The lowest part of a robot's bumper is a metal hoop that would mark the bases of furniture and hurt toes. It needs a soft face all round.
- Hoop: outer radius 309 mm, from 19 to 54 mm above the floor, smooth and painted.
- At the foot of a 5 degree ramp the floor rises by 13 mm under the hoop's front, and sills are 12.7 mm high. The part should clear both.
- Loose objects more than 18 mm high must be met here; they would damage a measuring wheel further in.
- The bumper's switch trips after 3 mm of travel, so the face must pass a bump on and not swallow it.
- It rubs on shoes and low ledges, and is washed with floor cleaner.
- Ten a year, replaceable.

Clearance decides the lower edge. It has to lie above 13 mm and below 18 mm, so it is set at 16 mm. The hoop ends at 19 mm, which leaves a 3 mm lip of free rubber: if the robot pitches and the lip touches a ramp, it bends and the metal stays clear.

The skirt is a plain strip, 37 mm high and 3 mm thick. That is enough to soften an edge, while most of a bump's travel still reaches the switch. The top edge lies 1 mm below the hoop's, so it can't be peeled off from above.

EPDM stands up to wear and to floor cleaner. At ten a year a moulded ring makes no sense, so the strip is cut from sheet, about 1.95 m long, laid round the hoop and bonded, with one butt joint, at the front. A worn strip can be peeled off and replaced.

The part in OpenSCAD (millimetres):

```openscad
// Skirt.

$fn = 720;

rim_sweep = 359.9;  // hoops are welded or bonded shut at the front; the joint is drawn as a gap
skirt_r = 312;      // clears the foot of a 5 degree ramp
skirt_t = 3;
skirt_z = [16, 53];

module hoop_of(section) {
    rotate([0, 0, -rim_sweep / 2])
        rotate_extrude(angle = rim_sweep)
            polygon(section);
}

low = skirt_z[0];
high = skirt_z[1];

hoop_of([
    [skirt_r, low],
    [skirt_r, high],
    [skirt_r - skirt_t, high],
    [skirt_r - skirt_t, low]
]);
```
